A cart's electronics box has a removable door on each of its two long sides. Seal it against dust and irrigation spray, and hold the air filter in place. 200 a year.

Datum: the middle of the box's lower edge.
- The wall has a fan opening with screws inside an 88 mm square, centred at height 75. To either side is a hand opening, 90 mm long and 88 mm high, centred 99 mm from the middle.
- The filter is 88 x 88 mm and 4 mm thick, and lies over the fan opening. Air must not pass round it into the hand openings.
- Standoffs of 7.1 mm diameter hold the door 4 mm from the wall. They stand at the middle, height 13, and 125 mm to either side, height 137.
- The wall is flat for 316 mm of length and from height 2 to 146.
- The doors are opened often. Sun and heat to 40 °C.

The standoffs fix the gap, so the seal only has to be soft and thicker than 4 mm. Closed-cell EPDM foam, 5.5 mm thick, is squeezed by 27 %, stands the sun and takes up small waves in the sheet.

I make it one piece, 308 x 108 mm, with three openings. The frame is 10 mm wide all round, and two 10 mm ribs part the filter from the hand openings. The same piece therefore seals the box and stops air from passing the filter. The middle opening is 88 mm square, so the foam itself holds the filter.

The outline stays between the upper and lower standoffs, and no screw pierces the seal. Its outer corners have an 18 mm radius.

A steel-rule die cuts outline and openings in one stroke. It is cheap enough for 200 a year, and the single piece is easier to glue on straight than strips.

CAD program (build123d, mm):

```python
"""Door gasket."""

from functools import cache
from build123d import *

TUB_WAIST = 365
BOX_X = 160
SEAL_T = 5.5
SEAL_W = 10
FILTER_S = 88
FAN_Z = 440
SIDE_WINDOW = BOX_X - 16 - FILTER_S / 2 - SEAL_W  # the length of each of a side's two windows
CUT = Mode.SUBTRACT


def side_openings(middle):
    """A side's two windows, and between them the opening that is given."""
    with Locations((0, FAN_Z - TUB_WAIST)):
        add(middle, mode=CUT)
        with GridLocations(FILTER_S + 2 * SEAL_W + SIDE_WINDOW, 0, 2, 1):
            RectangleRounded(SIDE_WINDOW, FILTER_S, 8, mode=CUT)


@cache
def make_door_gasket():
    """Origin: on the wall's outer face, at the middle of the box's lower edge; y points up, z into the box. The fan's filter lies in its
    middle opening."""
    with BuildSketch() as middle:
        RectangleRounded(FILTER_S, FILTER_S, 4)
    with BuildPart() as gasket:
        with BuildSketch():
            with Locations((0, FAN_Z - TUB_WAIST)):
                RectangleRounded(FILTER_S + 2 * SIDE_WINDOW + 4 * SEAL_W, FILTER_S + 2 * SEAL_W, 8 + SEAL_W)
            side_openings(middle.sketch)
        extrude(amount=-SEAL_T)
    return gasket.part


result = make_door_gasket()
```
